Water or a dropped screw can fall through a lifting slot in a robot's deck, straight onto a live circuit board. Design the piece under the slot that leads it away.

Take the slot's centre on the deck's underside as datum, with y towards the robot's side wall. The slot is 24 wide in x and 40 long in y. The board below ends at y = 27. A drain in the floor, 36 wide, starts at y = 44, and the side wall stands at y = 70. The lifting hook needs 20 mm of free depth below the deck over the slot's whole length. The deck is 12.7 mm aluminium and may be drilled and tapped from below.

The only loads are a cup of water and small parts. Quantity: 200 a year.

The piece has to catch everything from a 24 x 40 slot and drop it beyond y = 44. I make it a trough, open at the top and at the outer end, 32 wide inside and starting at y = -24. Its lip is at y = 58, which is 31 past the board's edge and 12 short of the wall.

The floor falls 22 mm over 82, about 15 degrees, so water runs off. Inside depth is 24 at the back and 46 at the lip, which leaves the hook its 20.

I have it sintered in PA12: the load is trivial, and trough and flange come out as one piece without a tool. Walls are 2 mm. A 4 mm flange along one side takes two M4 screws up into the deck, outside the trough, so no screw hole can leak into it.

The part in CadQuery (millimetres):

```python
"""Drip chute."""

import cadquery as cq

FRONT = cq.Plane.named("YZ")  # sketch in y, z; depth forward

CLEARANCE = 4.5
GRIP = 4

CHUTE_W = 36
CHUTE_Y = (-26, 58)
CHUTE_DEPTH = (26, 48)
CHUTE_WALL = 2
CHUTE_SCREWS = [(-CHUTE_W / 2 - 6, y) for y in (-16, 40)]

(back, lip), (shallow, deep), wall = CHUTE_Y, CHUTE_DEPTH, CHUTE_WALL

body = (
    cq.Workplane(FRONT)
    .polyline([(back, 0), (back, -shallow), (lip, -deep), (lip, 0)])
    .close()
    .extrude(CHUTE_W / 2, both=True)
)

flange_w = CHUTE_W / 2 + 12
flange_l = lip - 8 - back
flange = (
    cq.Workplane("XY")
    .center(-flange_w / 2, back + flange_l / 2)
    .rect(flange_w, flange_l)
    .extrude(-GRIP)
    .edges("|Z")
    .fillet(3)
    .faces(">Z")
    .workplane(origin=(0, 0, 0))
    .pushPoints(CHUTE_SCREWS)
    .hole(CLEARANCE)
)

channel = (
    cq.Workplane(FRONT)
    .polyline([(back + wall, 0), (back + wall, wall - shallow), (lip, wall - deep), (lip, 0)])
    .close()
    .extrude(CHUTE_W / 2 - wall, both=True)
)

result = body.union(flange).cut(channel)
```
